- Clamps a glass shelf's support at any height on a cabinet post; staff loosen and tighten it by hand from inside the case.
- Datum: the post's flat face, about 20 mm wide, with a slot mouth 4.5 mm wide down its middle. An M4 bolt stands 10 mm out of the slot. Its square head can't turn, and the slot's lips are 2 mm thick.
- A soft sleeve with a 7.6 mm bore, 15 mm long, is stretched on from 4 to 19 mm off the face. The shelf lies on it.
- Load: up to 106 N down on one support, at worst at the sleeve's outer end.
- Visible through glass, so it needs a bright finish.
- 16 per cabinet, 8,000 a year.

At 8,000 a year this is a bar-turned part. Brass C360 cuts and taps cleanly, and nickel plating gives the bright finish.

The diameter is 8 mm. It stretches the sleeve by 0.4 mm and bears on the post 1.75 mm either side of the slot's mouth. The length of 20 mm leaves 1 mm beyond the sleeve.

The thread is 12 mm deep for the bolt's 10 mm, so the barrel always clamps the lips before the bolt bottoms. The drilling stops at 14.5 mm. That leaves solid metal for a screwdriver slot 1.5 mm wide and deep across the outer end, whose rim is chamfered 0.5 mm.

With the load at the sleeve's end, the bored root sees 106 x 19 / 47 = 43 MPa, low for brass. Tightened to 1 N·m, the clamp is about 1,250 N, and friction on both sides of the lips holds 375 N.

The model, in CadQuery:

```python
"""Pin barrel."""

import cadquery as cq

M4 = 4
M4_DRILL = 3.3
PIN_D, PIN_L, PIN_THREAD, PIN_DRILL, PIN_SLOT, CHAMFER = 8, 20, 12, 14.5, (1.5, 1.5), 0.5

result = (
    cq.Workplane("XY")
    .circle(PIN_D / 2)
    .extrude(PIN_L)
    .faces(">Z")
    .edges()
    .chamfer(CHAMFER)
    .faces("<Z")
    .workplane(origin=(0, 0, 0))
    .hole(M4, PIN_THREAD)
    .faces("<Z")
    .workplane(origin=(0, 0, 0))
    .hole(M4_DRILL, PIN_DRILL)
    .faces(">Z")
    .workplane(origin=(0, 0, PIN_L))
    .rect(2 * PIN_D, PIN_SLOT[0])
    .cutBlind(-PIN_SLOT[1])
)
```
